Raised floor panels rest their edges on beams that run between pedestals 600 mm apart. Please design the beam. Its datum is the line between two pedestal axes.

At each end it lies on a flat head, 75 mm square, and is held by an M5 × 45 countersunk screw (head 9.2 mm across, 2.5 mm high). The screw enters a tapped hole 22 mm from the pedestal's axis. The beam's top must be 40 mm above the heads, and no screw may stand above it. Cross beams meet at the same heads, so stay at least 12 mm from each axis.

Panel flanges lie on the top from both sides and end 1.6 mm short of the line when the panels are centred. In that position they need at least 5 mm of flat to rest on. Panel bodies hang beside the beam, so keep within 11 mm of the line.

Allow 2,000 N at mid-span. The slab below can be damp. 1,200,000 a year.

A closed box suits a beam that is pressed from above on either side of its centre. It is 21 mm wide, which stays inside the 11 mm limit. Outer corners of 3 mm leave a flat 15 mm wide, so each flange gets 5.9 mm.

With a 1.5 mm wall, 2,000 N at mid-span gives 2,000 × 556 / 4 / 1,690 mm³ = 165 MPa. DX51D strip has no guaranteed yield, so a load test must confirm it.

The strip comes galvanised, is punched flat, rolled and seam-welded. The seam runs in a side wall, away from the screw holes. Welding burns the zinc off along it, and the slab can be damp, so the outside of the seam must be sprayed with zinc straight after welding. At 573 mm long, each end stops 13.5 mm from the pedestal's axis.

The upper wall is countersunk so that the screw head lies 0.2 mm below the top. The seats are 556 mm apart and centre the screws, so they also set the grid. The thin wall dishes if the screw is overtightened, so the driver is limited to 1.5 N·m.

The part in CadQuery (millimetres):

```python
"""Stringer. A box with its welded seam in a side wall; z = 0 is its top."""

import cadquery as cq

GRID = 600
STRINGER_L, STRINGER_W, STRINGER_H = 573, 21, 40
STRINGER_T, STRINGER_R = 1.5, 1.5  # wall and inside radius
SCREW_D = 5
SCREW_K = 2.5
SCREW_AT = 22  # from the pedestal's axis
SCREW_SPAN = GRID - 2 * SCREW_AT  # the countersinks centre the screws, and so set the grid
SCREW_HOLE, SCREW_SUNK = 5.5, 0.2  # ISO 273; the screw's head lies clear of the panel
SEAT_D, SEAT_MOUTH = 7.8, SCREW_D + 2 * (SCREW_K + SCREW_SUNK)

bore = (
    cq.Workplane("XY", origin=(0, 0, -STRINGER_H / 2))
    .box(STRINGER_L, STRINGER_W - 2 * STRINGER_T, STRINGER_H - 2 * STRINGER_T)
    .edges("|X")
    .fillet(STRINGER_R)
)

stringer = (
    cq.Workplane("XY", origin=(0, 0, -STRINGER_H / 2))
    .box(STRINGER_L, STRINGER_W, STRINGER_H)
    .edges("|X")
    .fillet(STRINGER_R + STRINGER_T)
    .cut(bore)
    .copyWorkplane(cq.Workplane("XY"))
    .rarray(SCREW_SPAN, 1, 2, 1)
    .cskHole(SEAT_D, SEAT_MOUTH, 90, depth=STRINGER_H / 2)
    .rarray(SCREW_SPAN, 1, 2, 1)
    .hole(SCREW_HOLE)
)

result = stringer
```
